- Carries the drive of a toy from its last gear to the crank shaft, through a clutch that slips at 0.12 N m, and sets two cranks in phase.
- Datum: shaft axis, z from the toy's middle plane.
- Shaft: steel hexagon, 4 mm across flats, running right through.
- The nylon gear runs free on this part with a 9.65 mm bore. Its web faces +z at z = 4.2, inside a 20.2 mm recess that ends at z = 6. The web has six radial grooves with flanks at 35° to the face, bottoms at z = 3.3. A spring presses it toward +z with 12 N.
- A spring cap with a 9.3 mm bore is pressed on from −z, over z = −5 to −2.6.
- Each crank brings a key 2.2 mm wide, reaching 3.4 mm from the axis and 5.6 mm in from z = ±6, opposite a flat of the hexagon.
- 200,000 a year; greased.

Three jobs meet here: a bearing for the gear, a clutch face and a phasing key. Acetal suits all three, since it slides on nylon and holds a press fit, and injection moulding forms them in one piece.

The sleeve is 9.4 mm across. A 19 mm flange at its +z end carries six ridges that match the grooves. They reach 9.3 mm from the axis, and 12 × 0.0093 × tan(35° + 11°) gives the 0.12 N m.

The hexagon bore is 3.95 mm, a press fit over 6.9 mm of length; beyond that a bevel opens it to 4.8 mm, so pressing stays short. The keyway takes up one side, and the other five carry the slip torque at about 8 MPa.

A single 2.4 mm keyway runs right through and takes both keys, so the cranks can only go on in phase. It reaches 3.5 mm from the axis, a little more at its drafted end, and leaves 0.85 mm of sleeve at the thinnest.

The model, in build123d:

```python
"""Clutch hub. Pressed on the crank shaft. Its one keyway takes the keys of both cranks, which sets them in phase."""

import math
from build123d import *

DRAFT = 0.6
PRESS = 0.05
THIRD_Z = (2, 6)
CRANK_HEX = 4
HEX_TURN = 30  # a flat of each hexagon faces its key
KEY_WIDE = 2.2
KEY_TOP = 3.4
SEAT_LONG = 7.5
CLUTCH_D = 19
CLUTCH_FACE = 4.2
CLUTCH_END = THIRD_Z[1]
CLUTCH_SLEEVE = 9.4
RIDGES, RIDGE_HIGH, RIDGE_TIP, RIDGE_FLANK = 6, 0.8, 0.8, 35
SEAT_TOP = -2.6
SEAT_FLOOR = 1


def slope(angle):
    return math.tan(math.radians(angle))


BASE = (Align.CENTER, Align.CENTER, Align.MIN)


def post(at, z0, z1, d, draft=DRAFT):
    """A round post or hole, d across at z0, that widens by the draft toward z1."""
    long = abs(z1 - z0)
    with BuildPart(Plane((*at, z0), x_dir=(1, 0, 0), z_dir=(0, 0, z1 - z0))) as feature:
        if draft:
            Cone(d / 2, d / 2 + long * slope(draft), long, align=BASE)
        else:
            Cylinder(d / 2, long, align=BASE)
    return feature.solid()


def rib(xs, ys, z0, z1, draft=DRAFT, lean=0.0):
    """A rib or slot, of these limits at z0, that widens by the draft toward z1 and may lean toward Y."""
    with BuildPart() as feature:
        for z in (z0, z1):
            grow, shift = (abs(z - z0) * slope(angle) for angle in (draft, lean))
            with BuildSketch(Plane((sum(xs) / 2, sum(ys) / 2 + shift, z))):
                Rectangle(abs(xs[1] - xs[0]) + 2 * grow, abs(ys[1] - ys[0]) + 2 * grow)
        loft(ruled=True)
    return feature.solid()


def about(middle, half):
    return middle - half, middle + half


def hexagon(across, turn=HEX_TURN):
    with BuildSketch() as section:
        RegularPolygon(across / 2, 6, major_radius=False, rotation=turn)
    return section.sketch


def ridges(deeper, reach):
    """The clutch's radial ridges or, deeper, their grooves."""
    half_root, half_tip = (RIDGE_TIP / 2 + rise / slope(RIDGE_FLANK) for rise in (RIDGE_HIGH + 0.3, -deeper))
    top, bottom = CLUTCH_FACE + 0.3, CLUTCH_FACE - RIDGE_HIGH - deeper
    with BuildPart() as star:
        for k in range(RIDGES):
            with BuildSketch(Plane.YZ.rotated((0, 0, 360 * k / RIDGES)).offset(CLUTCH_SLEEVE / 2 - 0.5)):
                Polygon((-half_tip, bottom), (half_tip, bottom), (half_root, top), (-half_root, top), align=None)
        extrude(amount=reach)
        add(post((0, 0), 0, CLUTCH_END, 2 * reach, 0), mode=Mode.INTERSECT)
    return star.solids()


seat = SEAT_FLOOR - CLUTCH_END + SEAT_LONG
with BuildPart() as hub:
    add([post((0, 0), SEAT_FLOOR - CLUTCH_END, SEAT_TOP, CLUTCH_SLEEVE, 0), post((0, 0), SEAT_TOP, CLUTCH_END, CLUTCH_SLEEVE)])
    chamfer(hub.edges().group_by(Axis.Z)[0], 0.3)
    add([post((0, 0), CLUTCH_FACE + 0.1, CLUTCH_END, CLUTCH_D, 0), *ridges(0, CLUTCH_D / 2 - 0.2)])
    extrude(hexagon(CRANK_HEX - PRESS), CLUTCH_END, both=True, mode=Mode.SUBTRACT)
    add(rib((0, KEY_TOP + 0.1), about(0, KEY_WIDE / 2 + 0.1), CLUTCH_END, -CLUTCH_END), mode=Mode.SUBTRACT)
    add([post((0, 0), seat, CLUTCH_END, CRANK_HEX + 0.8), post((0, 0), seat, seat - 0.8, CRANK_HEX + 0.8, -35)], mode=Mode.SUBTRACT)

result = hub.part
```
